- Purpose: carry the rating and pressure warnings of a gas spring for its whole life.
- Surface: a blackened steel cylinder, 45.2 mm in diameter.
- Free height: from 18.8 mm above the base, where the charging port's recess ends, to 96.5 mm, where a clamp groove starts.
- The spring drops into a 46 mm pocket with the panel in place.
- Text needs at least 80 mm round the body by 50 mm high.
- Exposure: drawing oil, metal dust, 0 to 80 °C, and rubbing when the spring is dropped in or lifted out.
- Applied by hand as the last step, 8,000 times a year.

With only 0.4 mm between body and pocket on each side, a riveted or thick plate is out. A self-adhesive PET film 0.1 mm thick brings the diameter to about 45.4 mm and still leaves some 0.3 mm a side.

The label is 68 mm high and starts 20 mm above the base. It ends at 88 mm, so it stays clear of both the port's recess and the clamp groove. It wraps 244° round the body, which is about 96 mm of length and more than the text needs. The ends do not overlap, so there is no double thickness to catch in the pocket.

Die cutting from film on a backing gives the outline in one stroke. The corners have a 2 mm radius, because a sharp corner lifts first when the body is slid in and out.

The part in FreeCAD (millimetres):

```python
"""Label, as wrapped on the body; z = 0 is its lower edge, 20 mm above the spring's base."""

import FreeCAD as App
import Part
from FreeCAD import Vector

BODY_D = 45.2
LABEL_H = 68
LABEL_WRAP = 244
LABEL_CORNER = 2
LABEL_T, LABEL_R = 0.1, BODY_D / 2 + 0.02

profile = Part.Face(Part.makePolygon([
    Vector(LABEL_R, 0, 0),
    Vector(LABEL_R + LABEL_T, 0, 0),
    Vector(LABEL_R + LABEL_T, 0, LABEL_H),
    Vector(LABEL_R, 0, LABEL_H),
    Vector(LABEL_R, 0, 0),
]))
profile.rotate(Vector(0, 0, 0), Vector(0, 0, 1), 90 - LABEL_WRAP / 2)
label = profile.revolve(Vector(0, 0, 0), Vector(0, 0, 1), LABEL_WRAP)
corners = [e for e in label.Edges if e.Length < 2 * LABEL_T]
label = label.makeFillet(LABEL_CORNER, corners)

result = label
Part.show(result)
```
